In the base of a robot arm, an 18 mm cable bundle rises through a hollow reducer and twists 170° each way. This part keeps the cables off the turning gear and closes the inside of the grease room. Heights are measured up from the underside of the reducer's carrier.

- Carrier: 56 mm bore from 0 to 20 mm, with three M4 threads on a 72 mm circle in its underside.
- Turning gear parts: 58 mm bore from 20 to 83 mm, up to 1350 rpm. They must not be touched.
- Robot head: 56 mm bore from 94 to 110 mm, open above. Head and carrier turn together with this part.
- Grease must not pass at either bore.
- The part goes in from below, and the cables must slide on it without chafing.
- Yearly need: 2,000.

Nothing turns against the two 56 mm bores, so O-rings are enough and no lip seal is needed. I turn the tube from acetal hollow bar: cables slide on it, and 2,000 a year don't call for a mould this long.

The outside is 55.8 mm, which slides into both bores and stays 1.1 mm clear of the spinning 58 mm bore. Two grooves, 52.8 mm across and 2.65 mm wide, start 8 and 100 mm up, one inside each fixed bore. A 2 mm O-ring has 1.6 mm of room there and is squeezed by a fifth.

The bore is 48 mm. That leaves a 3.9 mm wall, 2.4 mm under the grooves, and plenty of space for an 18 mm bundle to writhe in. An 80 mm flange, 4 mm thick, takes the three M4 screws from below. The tube ends 114 mm up, past the head's bore, and its edges are chamfered by 1 mm.

The part in FreeCAD (millimetres):

```python
"""Swivel guide tube. Z points up; the underside of the reducer's carrier, where heights start in the brief, lies at Z = 68."""

import math
import FreeCAD as App
import Part
from FreeCAD import Vector

PASSAGE = 50  # the bore of this tube is 2 mm smaller
CLEAR = {3: 3.4, 4: 4.5, 5: 5.5, 6: 6.6, 8: 9, 10: 11, 12: 13.5, 16: 18}
SWIVEL_UNDER = 68
SWIVEL_MOTOR_Z = 182
TUBE_D = 56


def circle(centre, pcd, count):
    """Points on a bolt circle."""
    angles = [math.radians(360 * k / count) for k in range(count)]
    return [centre + Vector(pcd / 2 * math.cos(a), pcd / 2 * math.sin(a), 0) for a in angles]


def groove(inner, outer, start, width):
    return [(outer / 2, start), (inner / 2, start), (inner / 2, start + width), (outer / 2, start + width)]


bottom = SWIVEL_UNDER - 4
TUBE_BOLTS = circle(Vector(0, 0, bottom), 72, 3)
TUBE_GROOVES, RING_GROOVE_W = (76, 168), 2.65  # an O-ring at each end of the swivel's grease room

edge = 1
flange_r = 80 / 2
tube_r = (TUBE_D - 0.2) / 2
bore_r = (PASSAGE - 2) / 2

# A turned profile (radius, height), counter-clockwise, with its square outer corners chamfered.
profile = [
    (bore_r + edge, bottom),
    (flange_r - edge, bottom),
    (flange_r, bottom + edge),
    (flange_r, SWIVEL_UNDER - edge),
    (flange_r - edge, SWIVEL_UNDER),
    (tube_r, SWIVEL_UNDER),
]
for z in TUBE_GROOVES:
    profile += groove(TUBE_D - 3.2, TUBE_D - 0.2, z, RING_GROOVE_W)
profile += [
    (tube_r, SWIVEL_MOTOR_Z - edge),
    (tube_r - edge, SWIVEL_MOTOR_Z),
    (bore_r + edge, SWIVEL_MOTOR_Z),
    (bore_r, SWIVEL_MOTOR_Z - edge),
    (bore_r, bottom + edge),
]

points = [Vector(r, 0, z) for r, z in profile]
half_section = Part.Face(Part.makePolygon(points + points[:1]))
piece = half_section.revolve(Vector(0, 0, 0), Vector(0, 0, 1), 360)

drills = [Part.makeCylinder(CLEAR[4] / 2, 6, p - Vector(0, 0, 1)) for p in TUBE_BOLTS]
result = piece.cut(drills)
Part.show(result)
```
